Design the upper half of the pod at the end of a drone's arm. It carries the motor and houses its controller.

Datum: where motor axis (z, up) and arm axis (x, outward) cross.

- Arm: carbon tube, 45 mm outside, ending at x -62.
- A lower shell faces it across a 1 mm gap, z -0.5 to 0.5, so that the two grip the tube; its four M5 screws come from below at x -114 and -72, y ±31.
- Motor: 59 mm flange with its face at z 28, to be centred; tapped M5 at (±17, ±17). Its spinning ring, 130 mm across, starts at z 45.
- Controller: 44 x 68 mm, centred on x -103, hanging down to z 29 from a cover that sits at z 44. The cover has four M4 screws at x -103 ±24.5, y ±43.5.
- Leads pass from tube to controller and on to the motor, which draws cooling air from below.
- 500 N upward, 29 N m about z; the pod must never turn on the tube or leave it.
- 4,800 a year, outdoors.

I make it a tub whose floor is the upper half of the tube's clamp, so one casting is structure and housing. A380 die-casting gives the thin walls, about 1.9 mm at the rim and 4 mm at the floor through draft, and the many bosses.

Thrust tips the pod about the rear clamp screws: 500 N x 114 / 42 = 1.36 kN on the front pair, 0.68 kN a screw, which M5 takes easily. Friction alone shouldn't hold a rotor, so two M5 side screws between the clamp rows stand with their tips in the tube's wall. They fix the rotor's angle and keep the pod on.

The motor rests on four bosses, milled together to a 59.06 mm seat 2.5 mm deep, which centres it. Its screws come from below through 8 mm of metal. Two slots in the front and a 14 mm port on each side let air in under the motor. An opening in the floor leads cables down to the tube.

The part in build123d (millimetres):

```python
"""Motor mount."""

import functools
from math import radians, tan
from build123d import *

SIDES = (1, -1)
X, Y, Z = Vector(1, 0, 0), Vector(0, 1, 0), Vector(0, 0, 1)
PITCH = {3: 0.5, 4: 0.7, 5: 0.8, 6: 1.0, 8: 1.25, 10: 1.5}  # ISO metric coarse
CLEAR = {3: 3.4, 4: 4.5, 5: 5.5, 6: 6.6, 8: 8.4}
STOCK = 0.5
TUBE_D = 45
POD_R = 67
POD_HALF_W = 50
POD_BACK = -134
POD_TOP = 44
POD_GAP = 0.5
TUBE_END = -62
CLAMP_SCREWS = [(x, s * 31) for x in (-114, -72) for s in SIDES]
TUBE_SCREW = Vector(-102, 32, 10)  # the head's seat of the side screws that pin the pod to its tube; between the clamp's screws
ESC_X = -103
COVER_SCREWS = [(ESC_X + a * 24.5, s * 43.5) for a in SIDES for s in SIDES]
MOTOR_SEAT, MOTOR_SCREWS = 28, [(a * 17, s * 17) for a in SIDES for s in SIDES]
MOTOR_FLANGE_D, MOTOR_PILOT, MOTOR_SEAT_T = 59, 2.5, 8
MOTOR_SEAT_D = MOTOR_FLANGE_D + 0.06  # centres the motor


def outline(points, plane=Plane.XY):
    """A polygon on a plane; a third number rounds that corner."""
    area = sum(a[0] * b[1] - a[1] * b[0] for a, b in zip(points, [*points[1:], points[0]]))
    with BuildSketch(plane) as sketch:
        Polygon(*[p[:2] for p in (points if area > 0 else points[::-1])], align=None)
        for x, y, radius in (p for p in points if len(p) > 2):
            fillet(sketch.vertices().sort_by_distance((x, y, 0))[0], radius)
    return sketch.sketch


def about_x(half):
    """Corners on both sides of the sketch's x axis."""
    return [*half, *[(p[0], -p[1], *p[2:]) for p in half[::-1]]]


def about_y(half):
    """Corners on both sides of the sketch's y axis."""
    return [*half, *[(-p[0], *p[1:]) for p in half[::-1]]]


def drafted(sketch, height, angle, mode=Mode.ADD):
    """Extrudes a sketch, narrowing by the draft angle; a negative height goes against its normal."""
    for face in sketch.faces():
        plane = Plane(face.center(), z_dir=face.normal_at())
        solid = Solid.extrude_taper(face.transform_shape(plane.forward_transform), Z * abs(height), angle)
        add(plane * (solid if height > 0 else solid.mirror(Plane.XY)), mode=mode)


def post(at, way, d, length, draft=0.0, mode=Mode.ADD):
    """A round boss or hole from a point along a direction, narrowing by the draft angle."""
    plane = Plane(at, z_dir=way)
    add(Solid.make_cone(d / 2, d / 2 - length * tan(radians(draft)), length, plane) if draft else Solid.make_cylinder(d / 2, length, plane), mode=mode)


def drilled(at, along, d, depth, **more):
    """A drilled hole; depth is that of its full diameter."""
    return {"at": tuple(Vector(at)), "along": tuple(Vector(along).normalized()), "d": d, "depth": depth, **more}


def tapped(at, along, size, depth):
    """A tapped hole, drilled three pitches deeper than its thread."""
    return drilled(at, along, round(size - PITCH[size] + 0.01, 1), depth + 3 * PITCH[size], tap=size, tap_depth=depth)


def bore(holes):
    """Cuts drilled, reamed, bored and tapped holes, each with its drill's point."""
    cutters = []
    for hole in holes:
        r, depth = hole.get("ream", hole.get("bore", hole["d"])) / 2, hole["depth"]
        mouth = [(hole["tap"] / 2, -1), (hole["tap"] / 2, hole["tap_depth"]), (r, hole["tap_depth"])] if "tap" in hole else [(r, -1)]
        face = outline([(0, -1), *mouth, (r, depth), (0, depth + r * tan(radians(31)))], Plane.XZ).face()
        cutters.append(Plane(hole["at"], z_dir=hole["along"]) * Solid.revolve(face, 360, Axis.Z))
    for cutter in cutters:
        add(cutter, mode=Mode.SUBTRACT)


def pod_plan(z, inset=0.0):
    """Round under the motor, square under its controller."""
    with BuildSketch(Plane.XY.offset(z)) as plan:
        Circle(POD_R - inset)
        add(outline(about_x([(POD_BACK + inset, POD_HALF_W - inset, 9 - inset / 2), (0, POD_HALF_W - inset)])))
        fillet(plan.vertices().filter_by(lambda v: -60 < v.X < -20), 25)
    return plan.sketch


MOUNT_HOLES = [tapped((x, y, POD_GAP), Z, 5, 13) for x, y in CLAMP_SCREWS] + [tapped((x, y, POD_TOP), -Z, 4, 11) for x, y in COVER_SCREWS]
MOTOR_HOLES = [drilled((x, y, MOTOR_SEAT), -Z, CLEAR[5], MOTOR_SEAT_T + 1) for x, y in MOTOR_SCREWS]
TUBE_SCREWS = [Vector(TUBE_SCREW.X, s * TUBE_SCREW.Y, TUBE_SCREW.Z) for s in SIDES]
TUBE_SCREW_HOLES = [tapped(seat, -s * Y, 5, 17) for s, seat in zip(SIDES, TUBE_SCREWS)]
POD_VENTS_Z, POD_PORT, POD_PANEL, POD_NOTCH = (20, 32), (14, 20, 14), (-125, -76, 1.5), (20, 3.5)  # side port: x, z, d; raised side panel: x from and to, height; width and depth


@functools.cache
def mount_underside():
    """The tube's seat, the wells of the motor's screws, and the cores of the bosses."""
    with BuildPart() as underside:
        post((POD_BACK - 30, 0, 0), X, TUBE_D, TUBE_END - POD_BACK + 30)
        for x, y in MOTOR_SCREWS:
            post((x, y, POD_GAP), Z, 11, MOTOR_SEAT - MOTOR_SEAT_T - POD_GAP, 1.5)
            post((x, y, MOTOR_SEAT - MOTOR_SEAT_T), Z, CLEAR[5] - STOCK, MOTOR_SEAT_T + MOTOR_PILOT, 1.5)
        for points, d, deep in ((COVER_SCREWS, 6.2, 25), (CLAMP_SCREWS, 3.8, 12 - POD_GAP)):
            for x, y in points:
                post((x, y, POD_GAP), Z, d, deep, 1.5)
    return underside.part


@functools.cache
def mount_casting():
    """A tub whose floor is the upper half of the tube's clamp."""
    with BuildPart() as room:
        drafted(pod_plan(POD_TOP, 3), 4.5 - POD_TOP, 1.5)
        post((POD_BACK, 0, 0), X, TUBE_D + 7, TUBE_END - POD_BACK + 1, mode=Mode.SUBTRACT)
        for points, d, top in ((CLAMP_SCREWS, 11, 12), (COVER_SCREWS, 10.6, POD_TOP), (MOTOR_SCREWS, 17, MOTOR_SEAT + MOTOR_PILOT)):
            for x, y in points:
                post((x, y, 4), Z, d, top - 4, 1.5, Mode.SUBTRACT)
        drafted(outline(about_x([(TUBE_SCREW.X + a * 8, POD_HALF_W) for a in SIDES]), Plane.XY.offset(4)), TUBE_SCREW.Z + 4, 1.5, Mode.SUBTRACT)
    with BuildPart() as mount:
        drafted(pod_plan(POD_GAP), POD_TOP - POD_GAP, 1.5)
        add(pod_panels(POD_GAP, POD_TOP - 5))
        add(room.part, mode=Mode.SUBTRACT)
        add(mount_underside(), mode=Mode.SUBTRACT)
        drafted(outline(about_x([(TUBE_END - 1, 20, 3), (-27, 20, 3)]), Plane.XY.offset(30)), -30, 2, Mode.SUBTRACT)
        for x, y in COVER_SCREWS:
            post((x, y, POD_TOP), -Z, 3.1, 9, 1.5, Mode.SUBTRACT)
        for z in POD_VENTS_Z:
            add(pod_vent(z), mode=Mode.SUBTRACT)
        for s in SIDES:
            add(pod_side_holes(s), mode=Mode.SUBTRACT)
        with BuildSketch(Plane.XY.offset(POD_TOP), mode=Mode.PRIVATE) as notches:
            with PolarLocations(POD_R - 3, 8, -105, 210, endpoint=True):
                Rectangle(10, POD_NOTCH[0])
        drafted(notches.sketch, -POD_NOTCH[1], 5, Mode.SUBTRACT)
    return mount.part


def pod_panels(start, end):
    """The raised panels beside the controller, from the pod's joint up or down."""
    back, front, proud = POD_PANEL
    corner = end - (9 if end > start else -6)
    with BuildPart() as panels:
        drafted(outline(about_x([(back, POD_HALF_W + proud, 1.5), (front, POD_HALF_W + proud, 1.5)]), Plane.XY.offset(start)), end - start, 1.5)
        extrude(outline([(back - 1, start), (back - 1, corner), (back + 9, end), (front - 9, end), (front + 1, corner), (front + 1, start)], Plane.XZ), POD_R, both=True, mode=Mode.INTERSECT)
    return panels.part


def pod_side_holes(s):
    """The well and the cored hole of a side screw, and a port that lets air in under the stator."""
    x, z, d = POD_PORT
    with BuildPart() as holes:
        post((TUBE_SCREW.X, s * TUBE_SCREW.Y, TUBE_SCREW.Z), s * Y, 9.6, POD_R + 1 - TUBE_SCREW.Y, -1.5)
        post((TUBE_SCREW.X, s * TUBE_SCREW.Y, TUBE_SCREW.Z), -s * Y, 3.9, 8, 1.5)
        post((x, s * (POD_R + 1), z), -s * Y, d, 10, 2)
    return holes.part


def pod_vent(z):
    with BuildPart() as vent:
        drafted(outline(about_y([(27, z - 3, 2), (27, z + 3, 2)]), Plane.YZ.offset(POD_R + 1)), -17, 2)
    return vent.part


with BuildPart() as mount:
    add(mount_casting())
    post((0, 0, MOTOR_SEAT), Z, MOTOR_SEAT_D, MOTOR_PILOT, mode=Mode.SUBTRACT)
    bore(MOUNT_HOLES + MOTOR_HOLES + TUBE_SCREW_HOLES)

result = mount.part
```
